The outer face of a wafer box's door is what a load port grips: from the door's middle, its two keys enter upright slots 5.3 x 14 mm at ±129 mm and turn 90°, two 9 mm pins enter 70 mm across and 105 mm up on the left, seen from the port, and the same down on the right, vacuum cups hold on round the pins, and the port pushes with up to 200 N. Behind this face, cams turn from 2.7 mm in and bolt arms 22 mm wide slide up and down from 5 mm in, through guides 55 and 108 mm above and below each key, and the door's body has a rim 359.6 x 301.6 mm inside, a 5 mm dowel in the middle, a 3 mm peg 125 mm above it and 12 posts for 2.9 mm screws that end 13 mm in, at ±97 and ±161 mm across, 125 mm up and down, and at (97, -45), (161, 45), (-97, 45) and (-161, -45), counted to the left and up. Needed: 30,000 a year, fit for washing at 60 °C.

Vacuum cups need a flat, airtight face, which decides most of this part. It is one PC injection moulding, 359 x 301 mm, with all ribs and bosses on the inside.

- **Thickness:** 2.5 mm, which leaves the cams 0.2 mm to turn behind it.
- **Pin sockets:** both are blind, 12 mm deep, so no air leaks in under the cups, and the face is unbroken for 24 mm round each. One is round; the other is 3 mm longer across, so that small errors in pin spacing don't jam the door.
- **Screws:** the heads sit 11 mm deep in wells and bear on 2 mm floors, clear of the port's plate. The wells' bosses stand on the posts and carry the port's push into the door's body.
- **Location:** a 5.15 mm hole fits the dowel, and an upright slot the peg, so only the dowel sets the height.
- **Arm ribs:** they end 4.8 mm in, 0.2 mm from the arms, and keep these in their guides.

The part in CadQuery (millimetres):

```python
"""Latch cover.

The origin is the middle of the outer face. Seen from the port, X runs to the left, Y up and Z into the door.
"""

from math import radians, tan
import cadquery as cq

DRAFT = 0.6
SLOPE = tan(radians(DRAFT))
PEG_D = 3
SMALL_HOLE = 3.4
SMALL_WELL = 6.4
DOOR_W = 365
DOOR_H = 307
DOOR_R = 20
KEY_X, KEY_SLOT = 129, (5.3, 14)  # for the load port's latch keys
PORT_PIN, PIN_HOLE, PIN_DEPTH = (70, 105), 9.4, 12  # for its registration pins
ARM_W = 22
ARM_GUIDES = (-108, -55, 55, 108)
COVER_T, POST_SEAT, WELL_Z = 2.5, 13, 11
POSTS = [(x, y) for x in (-32, 32) for y in (-125, 125)] + [(-32, -45), (32, 45)]
DOWEL_D, DOWEL_Y = 5, 125  # a dowel in the door's middle and a peg above it locate the cover


def oblong(d, play, z0, z1, angle=0):
    """A drafted slot or boss, d wide at z0, along X unless the angle turns it."""
    plane = cq.Plane((0, 0, z0), (1, 0, 0), (0, 0, z1 - z0))
    return cq.Workplane(plane).slot2D(play + d, d, angle).extrude(abs(z1 - z0), taper=DRAFT)


def boss(d, z0, z1):
    """A drafted round boss or core pin from z0, d across at its free end z1."""
    return (
        cq.Workplane("XZ")
        .polyline([(0, z0), (d / 2 + abs(z1 - z0) * SLOPE, z0), (d / 2, z1), (0, z1)])
        .close()
        .revolve(360, (0, 0), (0, 1))
    )


def placed(body, points):
    """Copies of a body at the points."""
    return cq.Workplane("XY").pushPoints(points).eachpoint(lambda loc: body.val().moved(loc))


def make_latch_cover():
    """The door's outer face."""
    inset = 3
    cover = (
        cq.Workplane("XY")
        .rect(DOOR_W - 2 * inset, DOOR_H - 2 * inset)
        .extrude(COVER_T)
        .edges("|Z")
        .fillet(DOOR_R - inset)
    )
    key_slots = cq.Workplane("XY").pushPoints(LATCHES).rect(*KEY_SLOT).extrude(COVER_T)
    cover = cover.cut(key_slots)
    cover = cover.cut(oblong(PEG_D + 0.2, 1, COVER_T, 0, angle=90).translate((0, DOWEL_Y, 0)))
    cover = cover.cut(boss(DOWEL_D + 0.15, COVER_T, 0))

    x, y = PORT_PIN
    cover = cover.union(boss(PIN_HOLE + 3.6, COVER_T, PIN_DEPTH + 2).translate((x, y, 0)))
    cover = cover.cut(boss(PIN_HOLE - 0.2, 0, PIN_DEPTH).translate((x, y, 0)))
    cover = cover.union(oblong(PIN_HOLE + 4, 3, COVER_T, PIN_DEPTH + 2).translate((-x, -y, 0)))
    cover = cover.cut(oblong(PIN_HOLE, 3, 0, PIN_DEPTH).translate((-x, -y, 0)))

    cover = cover.union(placed(boss(SMALL_WELL + 3.4, COVER_T, POST_SEAT), COVER_SCREWS))
    cover = cover.cut(placed(boss(SMALL_WELL, 0, WELL_Z), COVER_SCREWS))
    cover = cover.cut(placed(boss(SMALL_HOLE, WELL_Z, POST_SEAT), COVER_SCREWS))

    # ribs that keep the arms in their guides
    ribs = (
        cq.Workplane("XY", origin=(0, 0, COVER_T))
        .pushPoints([(latch_x, guide_y) for latch_x, _ in LATCHES for guide_y in ARM_GUIDES])
        .rect(ARM_W, 1.5)
        .extrude(4.8 - COVER_T, taper=DRAFT)
    )
    return cover.union(ribs)


LATCHES = [(KEY_X, 0), (-KEY_X, 0)]
COVER_SCREWS = [(side * (KEY_X + x), side * y) for side in (1, -1) for x, y in POSTS]

result = make_latch_cover()
```
